A spraying drone lands on two 14 mm aluminium tubes, and the front of each needs a soft cover. Measure from the tube's front end.

The cover slides on from that end. Behind it stands a leg fitting, an upright round of 18 mm diameter centred at 167 mm, so its nearest face is at 158 mm. The fitting's screw head reaches 13.8 mm below the tube's axis and must not be what touches the ground. A rubber plug of 24 mm diameter closes the tube's end afterwards.

The cover carries up to half the full weight, 120 N, on stubble, stones and wet soil. It must stay in place without tools or glue, and a dealer should be able to replace it in a minute. We need 400 a year.

Foam sleeve is sold by the metre, so the part is a plain cut length and needs no tool.

The 13.6 mm bore is 0.4 mm smaller than the tube and grips it all round. The length is 163 mm, which is 5 mm more than the room in front of the fitting. The sleeve is therefore squeezed endwise and closes up against the round fitting, and the plug's rim keeps it from creeping forward.

An outside diameter of 38 mm puts 12 mm of foam under the tube. Unloaded, it stands 5.2 mm lower than the screw head, so the foam lands first. How much of that remains on a sharp stone has to be tested.

CAD program (CadQuery, mm):

```python
"""Front foam, along x: the tube's front end is at x = -283, the centre of the leg fitting behind it at x = -116."""

import cadquery as cq

FOAM_D, FOAM_BORE, FOAM_GAP = 38, 13.6, 4
LEG_Y = 116
SKID_FRONT = -283


def tube(d, bore, start, end):
    """A tube along x."""
    return (
        cq.Workplane("YZ")
        .workplane(offset=start)
        .circle(d / 2)
        .circle(bore / 2)
        .extrude(end - start)
    )


FRONT_FOAM = (SKID_FRONT, -LEG_Y - FOAM_GAP)

result = tube(FOAM_D, FOAM_BORE, *FRONT_FOAM)
```
